This plate joins the arm of a lift-up cooking head to its hinge axle; 2,000 a year are needed. Datum is the axle, x away from the head and y up, with the head closed.

The axle has a 16 mm spigot. An 8 mm pin on the fixed post stands at 21 mm radius, 95 degrees from x. It must let the head open 75 degrees, stop it there, and allow at least 1.2 degrees of travel past closed. A 100 N pull at the lever gives 31 N m against that stop.

The underside of the arm's top rises 5 degrees toward the hinge and passes 76.5 mm above the datum at x = 4. A floor plate crosses at y = 47 to 51 from x = -50 to -30. A 10 mm bar crosses at (-78, 56.5). Cables pass in an 8 mm bush at 21.5 mm radius, 325 degrees, and a switch bracket takes two M3 screws at (-17, 32) and (-4, 32). A curved band of 28 mm inner radius wraps the lower edge.

The plate has to turn a pin force into arm torque: 31 N m at 21 mm is 1.5 kN. In 4 mm 304 the slot's end sees 1480 / (8 × 4) = 46 MPa of bearing pressure. The same thickness takes the M3 threads directly. The outline and all openings are flat, so it is laser cut, and only the M3 holes are tapped.

The arc slot is 8.6 mm wide, 0.3 mm clear on each side of the pin. It runs on 1.2 degrees past closed, or 2 degrees with the pin's clearance, so the lid can always settle on the pan. The narrowest wall outside it is about 3 mm, but the stop force points along the slot's end, into about 14 mm of solid plate.

The lower end is round, 28 mm in radius, to fit the band. Above, the plate runs on as a rib to x = -100 under the arm's top, so the weld is long. The rib clears the floor plate by 2 mm, tapers to 6 mm at its tip, and has a notch in its lower edge where the bar is welded.

CAD program (FreeCAD, mm):

```python
"""Tongue plate."""

import math
import FreeCAD as App
import Part
from FreeCAD import Vector

REACH = 228
PIVOT_Z = 277
OPEN = 75
CHEEK_R = 30
POST_T = 2
PLATE_T = 4
AXLE_SPIGOT = 16
PIN_R = 21
PIN_ANGLE = 95
PIN_D = 8
SLOT_PLAY, OVERRUN = 0.3, 1.2  # the slot runs on past the closed pose, so that the lid always reaches the pan
LEAD_R = 21.5
LEAD_ANGLE = 325
LEAD_HOLE = 8
CARRIER_SCREWS = [Vector(x, 32, 0) for x in (-17, -4)]
RIB_L = 100  # the tongue runs on as a rib under the arm's web
ARM_T = 1.5
ARM_FRONT = 38
ARM_LOW = 323
ARM_TOP = 338
ARM_RISE = 5
UNDER_T = 1
LEVER_D = 10
LEVER_X = 150
LEVER_Z = 333.5
HEAD_Z = ARM_LOW + UNDER_T
MOTOR_Z = HEAD_Z + PLATE_T


def polar(r, angle):
    return Vector(r * math.cos(math.radians(angle)), r * math.sin(math.radians(angle)), 0)


def arm_top(x):
    return ARM_TOP + (x - ARM_FRONT) * math.tan(math.radians(ARM_RISE))


LEAD_AT = polar(LEAD_R, LEAD_ANGLE)


def arc_slot(r, start, size, width):
    end, middle, half = start + size, start + size / 2, width / 2
    return Part.Face(Part.Wire([
        Part.Arc(polar(r + half, start), polar(r + half, middle), polar(r + half, end)).toShape(),
        Part.Arc(polar(r + half, end), polar(r, end) + polar(half, end + 90), polar(r - half, end)).toShape(),
        Part.Arc(polar(r - half, end), polar(r - half, middle), polar(r - half, start)).toShape(),
        Part.Arc(polar(r - half, start), polar(r, start) + polar(half, start - 90), polar(r + half, start)).toShape(),
    ]))


def holes(spots, d, depth):
    """Cutters for through holes, to depth on each side of the XY plane."""
    return [Part.makeCylinder(d / 2, 2 * depth, spot - Vector(0, 0, depth)) for spot in spots]


r, web, floor = CHEEK_R - POST_T, PIVOT_Z + ARM_T / math.cos(math.radians(ARM_RISE)), MOTOR_Z - PIVOT_Z
tip = arm_top(REACH - RIB_L) - web
corner_r = 1.5  # rounds the inner corner between the cheek and the rib
corner = Vector(-r - corner_r, floor + 2 - corner_r, 0)

edges = [Part.Arc(Vector(-r, 0, 0), Vector(0, -r, 0), Vector(r, 0, 0)).toShape()]
edges += Part.makePolygon([
    Vector(r, 0, 0),
    Vector(r, floor, 0),
    Vector(4, arm_top(REACH + 4) - web, 0),
    Vector(-RIB_L, tip, 0),
    Vector(-RIB_L, tip - 6, 0),
    Vector(-RIB_L / 2, floor + 2, 0),
    corner + Vector(0, corner_r, 0),
]).Edges
edges.append(Part.Arc(corner + Vector(0, corner_r, 0), corner + polar(corner_r, 45), corner + Vector(corner_r, 0, 0)).toShape())
edges.append(Part.makeLine(corner + Vector(corner_r, 0, 0), Vector(-r, 0, 0)))
plate = Part.Face(Part.Wire(edges)).extrude(Vector(0, 0, -PLATE_T))

slot = arc_slot(PIN_R, PIN_ANGLE - OVERRUN, OPEN + OVERRUN - math.degrees(SLOT_PLAY / PIN_R), PIN_D + 2 * SLOT_PLAY)
cutters = [slot.extrude(Vector(0, 0, -PLATE_T))]
cutters += holes([Vector(0, 0, 0)], AXLE_SPIGOT + 0.1, PLATE_T)
cutters += holes([LEAD_AT], LEAD_HOLE, PLATE_T)
cutters += holes([Vector(LEVER_X - REACH, LEVER_Z - PIVOT_Z, 0)], LEVER_D + 0.2, PLATE_T)
cutters += holes(CARRIER_SCREWS, 3, PLATE_T)
for cutter in cutters:
    plate = plate.cut(cutter)

result = plate
Part.show(result)
```
